- Guides the upright rod that centres the floating base of a wafer-polishing head.
- Rod: 15.95 mm diameter; slides 3 mm up and down and hardly turns.
- Seat: a 20 mm bore in a stainless housing, 38 mm long from the housing's underside (datum), opening into a 24 mm bore above.
- Room below the underside: 5 mm high, out to a radius of 17 mm.
- Side load from pad friction: up to 1.7 kN, acting on the rod 13.5 mm below the underside.
- An O-ring of 2 mm cord in the rod, in a groove with a 12.7 mm floor, seals against this part 26 to 29 mm above the underside.
- Air below the housing reaches 180 kPa and must not push the part out.
- No regreasing between overhauls.
- Quantity: 25 a year.

A sliding guide that runs without fresh grease under 1.7 kN points to a plain bearing in PEEK. It fills the whole 38 mm seat and adds a 4 mm flange below. The flange lies outside the press fit and its bore stays wider, so the rod is held over the 38 mm only. The mean pressure is 1,700 / (16 × 38) = 2.8 MPa. The load acts 32.5 mm from the seat's middle, which adds about 14 MPa at its lower edge, still modest for PEEK.

The 26 mm flange sits under the housing, so air pressure pushes the bush home. It leaves 1 mm of the height free.

The shank is 20.08 mm for a press fit. Pressing closes the 16.1 mm bore by nearly 0.1 mm, which leaves the rod about 0.06 mm of play in diameter and squeezes the O-ring by about a sixth. The bore is also the seal's running face, so it is plain from end to end. Outside and bore are turned in one chucking to keep them concentric.

CAD program (FreeCAD, mm):

```python
"""Gimbal bush. z = 0 lies 46 mm below the housing's underside. The air pressure below the housing holds the flange on it. Pressing the bush in closes the bore by nearly 0.1 mm."""

import FreeCAD as App
import Part
from FreeCAD import Vector

GIMBAL_ROD_D = 16
BUSH_Z = (42, 84)
HOUSING_UNDER = 46

FLANGE_D = 26
BODY_D = 20.08
EDGE = 0.5

base = Vector(0, 0, BUSH_Z[0])
length = BUSH_Z[1] - BUSH_Z[0]

flange = Part.makeCylinder(FLANGE_D / 2, HOUSING_UNDER - BUSH_Z[0], base)
body = Part.makeCylinder(BODY_D / 2, length, base)
bore = Part.makeCylinder((GIMBAL_ROD_D + 0.1) / 2, length, base)
bush = flange.fuse(body).cut(bore).removeSplitter()


def in_neck(edge):
    """Whether a round edge is the inner corner between flange and body."""
    return abs(edge.Curve.Center.z - HOUSING_UNDER) < 0.01 and abs(edge.Curve.Radius - BODY_D / 2) < 0.01


# every round edge is chamfered, the bore's too, but not the neck
rims = [e for e in bush.Edges if isinstance(e.Curve, Part.Circle) and not in_neck(e)]
bush = bush.makeChamfer(EDGE, rims)

result = bush
Part.show(result)
```
